- Job: keeps a 40 kg battery from sliding on the steel deck of a tracked robot. One stands at the middle of each of its four sides.
- The battery is 240 × 290 and 340 high, with square bottom edges. A bar clamps it from above.
- Datum: the deck's top face. Each stop's face stands 1 mm from the battery.
- The battery leaves over the rear stop. The tube above that way leaves 18 mm over the battery's terminals.
- Load: the battery's whole weight, 400 N sideways, if the clamp is loose.
- 400 a year.

The stop has to be high enough to hold the battery and low enough to lift it over. It is 12 mm high, so with 18 mm of headroom the terminals pass the tube with 6 mm to spare.

A strip of S235, 90 mm long and 4 mm thick, stands on edge and is welded to the deck, along its outer face only: a bead on the inner face would fill the 1 mm gap and keep the battery's square edge off the deck. If the battery pushes at its very top, the foot bears 400 × 12 / (90 × 4² / 6) = 20 MPa, so nothing thicker is needed. The weld is a fillet with 3 mm legs over the full 90 mm, as the deck ends 4 mm behind the rear stop. Its throat of 2.1 mm bears 400 × 12 / (90 × 2.1² / 6) = 73 MPa, where about 200 is allowed.

It is a plain rectangle, cut by laser from sheet. With no hole and no fold it can't be welded in the wrong way round, and the same piece serves all four sides.

CAD program (OpenSCAD, mm):

```openscad
// Battery stop.
// Four on the deck shut the battery in; it lifts over the rear one. Drawn lying flat: y = 0 is the foot on the deck and y points up; z = 0 is the face toward the battery.

$fn = 96;

battery_stop = [90, 12, 4];

module make_battery_stop() {
    translate([-battery_stop[0] / 2, 0, 0])
        cube(battery_stop);
}

make_battery_stop();
```
